A dog toy's sealed core has two openings in its front wall, one for the power button and one for the charging socket. Drool mustn't get in at either. 50,000 a year, 0 to 40 °C.

Take the button's centre on the wall's inner face as origin, x right, y up, outward positive. The wall is 1.2 mm thick, and the button's hole is 6.6 mm across. The circuit board's face is 2.7 mm behind the wall. On it, under the hole, is a 4.2 × 2.8 mm switch, 1.9 mm high, which needs 1.6 N and moves 0.25 mm.

The socket is centred at (10.5, −2.7). It has an 8 × 3 mm rim and comes out through an 8.8 × 3.8 window. Ribs on the wall stand 3.4 mm above and below its centre. An outer cover slides past at least 2 mm in front of the wall.

Both openings lie close together between the same wall and board, so one silicone piece can shut both, and there is only one piece to place.

Round the switch stands a skirt of 10 mm diameter with a 1 mm wall. Round the socket is a frame of 11.4 × 6.6 mm with a 1.2 mm wall, which fits between the ribs. A short bridge joins them. Both are 3.1 mm high in a 2.7 mm space, so closing the core squeezes them by 13% and seals them.

The key is 6 mm across, with 0.3 mm of air round it in the hole, and stands 0.9 mm proud, well under the sliding cover. It hangs on a web 0.5 mm thick, with a free ring 1 mm wide that lets it sink. A pip beneath stops 0.1 mm short of the switch, so the squeeze can't hold it pressed.

It is pressed in a shut mould that parts at the top of the skirt.

The part in build123d (millimetres):

```python
"""Button cap. A silicone key on a thin web. Its skirt, and the gasket round the socket, are squeezed between shell and board, and shut both openings."""

from build123d import *

TOP = (Align.CENTER, Align.CENTER, Align.MAX)
DRAFT = 1
CORE_FLAT = 15.6
CORE_FLAT_WALL = 1.2
BOARD_T = 1
BOARD_Y = -10.7
USB_AT, BUTTON_AT = (38.2, -3.5), (27.7, -0.8)
SWITCH_H = 1.9
CAP_D = 6
CAP_PROUD = 0.9
CAP_WEB = 0.5
CAP_PIP_D = 2
CAP_PIP_GAP = 0.1
SKIRT_D, SKIRT_WALL, GASKET, GASKET_WALL, GASKET_SQUEEZE = 10, 1, (11.4, 6.6), 1.2, 0.4
BOARD_ROOM = CORE_FLAT - CORE_FLAT_WALL + BOARD_Y - BOARD_T
CAP_ARM = SKIRT_D / 2 - SKIRT_WALL

socket = (USB_AT[0] - BUTTON_AT[0], USB_AT[1] - BUTTON_AT[1])
with BuildPart() as cap:
    with BuildSketch():
        Circle(SKIRT_D / 2)
        with Locations(socket):
            RectangleRounded(*GASKET, GASKET_WALL + 0.4)
        with Locations((SKIRT_D / 2, socket[1] / 2)):
            Circle(2 * SKIRT_WALL)
        with Locations(socket):
            RectangleRounded(*(size - 2 * GASKET_WALL for size in GASKET), 0.4, mode=Mode.SUBTRACT)
    extrude(amount=-BOARD_ROOM - GASKET_SQUEEZE)
    with Locations((0, 0, -CAP_WEB)):
        Cylinder(CAP_ARM, BOARD_ROOM, align=TOP, mode=Mode.SUBTRACT)
    Cylinder(CAP_PIP_D / 2, BOARD_ROOM - SWITCH_H - CAP_PIP_GAP, align=TOP)
    with BuildSketch():
        Circle(CAP_D / 2)
    extrude(amount=CORE_FLAT_WALL + CAP_PROUD, taper=DRAFT)
    fillet(cap.edges().group_by(Axis.Z)[-1], 0.8)

result = cap.part
```
